Wanted: the pin on which a phone stand's arm twists by hand, and which holds the joint's friction springs.

Datum: the seam between the arm (below) and the part it turns in (above).

- Arm: ABS, 20 x 7.2 in section, formed round the pin. The pin may go 8 deep and must neither turn nor pull out.
- Upper part: ABS, bore 4.06. Its spring seat is 6.2 above the seam, in a well 6.6 across.
- On the seat: a shim 6.4 x 3.2 x 0.3, then five disc springs 6.35 x 3.18 x 0.33 in series, 0.51 high each when free. Held at 1.95 in all, they give 150 N.
- An M2 x 4 screw, head 4 mm, closes the stack. Its tightness must not change the spring force.
- The shim must always bear on the plastic.
- 200,000 a year.

The spring force is set by length, so the pin sets it. Its neck ends 2.25 mm above the seat, which is the shim's 0.3 plus the springs' 1.95. The screw seats hard on that end, and tightening it further changes nothing.

The journal is 4 mm, with 0.03 mm a side in the bore. It steps through a short cone to a 3.1 mm neck for shim and springs. The step ends 0.4 mm below the seat, so the shim lands on plastic and never on steel.

The pin goes 7.2 mm into the arm and ends in a head 5.2 x 1.2. On its own the head would press the ABS with 150/8.7 = 17 MPa for life, and only friction would keep the pin from turning. So the buried shank has a diamond knurl of 0.5 mm pitch, rolled up to 4.3 mm across and 4.5 mm long, that ends 1 mm below the seam. The knurl shares the pull and stops the pin turning: the ABS would have to shear all round it, over 3.14 x 4.3 x 4.5 = 61 mm². Even if the knurl took all the pull, that would be 150/61 = 2.5 MPa. Tightening the M2 screw with 0.3 N m adds 140/61 = 2.3 MPa for a moment. ABS shears at over 20 MPa.

Round the M2 thread the neck has 4.4 mm² left: 34 MPa. Cold-heading steel C10C takes that easily. The blank is headed and knurled, then drilled 5.5 deep and tapped 4.7.

CAD program (CadQuery, mm):

```python
"""Twist pivot. It stands on its head: z = 0 is the head's underside, 7.2 below the seam.

twist_z (the seam) and twist_seat (the spring seat) are heights in the whole stand.
"""

import math
import cadquery as cq

disc_spring_free = 0.51
disc_spring_set = 0.12
stack_count = 5
shim_t = 0.3
stack_h = stack_count * (disc_spring_free - disc_spring_set)
journal_d = 4
pivot_neck_d = 3.1
pivot_head_t = 1.2
pivot_cone = 0.45
pivot_relief = 0.4  # the neck runs on under the shim, so the stack bears on the plastic and never on the pivot's shoulder
pivot_screw_d = 2
pivot_screw_pitch = 0.4
pivot_tap = 4.7
pivot_drill = 5.5
twist_z = 103.5
twist_seat, twist_root, twist_head_d = 109.7, 7.2, 5.2
knurl_d, knurl_pitch, knurl_rows, knurl_below = 4.3, 0.5, 9, 1  # diamond knurl that locks the shank in the arm; it ends this far below the seam

seat = twist_seat - twist_z + twist_root
head_r = twist_head_d / 2

r, neck, shoulder, top = journal_d / 2, pivot_neck_d / 2, seat - pivot_relief, seat + shim_t + stack_h
part = (
    cq.Workplane("XZ")
    .moveTo(0, 0)
    .lineTo(head_r - 0.25, 0)
    .tangentArcPoint((head_r, 0.25), relative=False)
    .lineTo(head_r, pivot_head_t - 0.25)
    .tangentArcPoint((head_r - 0.25, pivot_head_t), relative=False)
    .lineTo(r + 0.2, pivot_head_t)
    .tangentArcPoint((r, pivot_head_t + 0.2), relative=False)
    .lineTo(r, shoulder - pivot_cone)
    .lineTo(neck, shoulder)
    .lineTo(neck, top)
    .lineTo(0, top)
    .close()
    .revolve(360, (0, 0, 0), (0, 1, 0))
)
part = part.faces(">Z").workplane(origin=(0, 0, top)).hole(pivot_screw_d, pivot_tap)
part = part.faces(">Z").workplane(origin=(0, 0, top)).hole(pivot_screw_d - pivot_screw_pitch, pivot_drill)

teeth = round(math.pi * journal_d / knurl_pitch)
for row in range(knurl_rows):  # the knurl, drawn as rows of teeth, each row half a tooth on from the last; the star's inner corners lie inside the shank
    radii = [knurl_d / 2 if (k + row) % 2 else r - 0.3 for k in range(2 * teeth)]
    star = [(u * math.cos(math.pi * k / teeth), u * math.sin(math.pi * k / teeth)) for k, u in enumerate(radii)]
    part = part.union(
        cq.Workplane("XY")
        .workplane(offset=twist_root - knurl_below - (row + 1) * knurl_pitch)
        .polyline(star)
        .close()
        .extrude(knurl_pitch)
    )

result = part
```
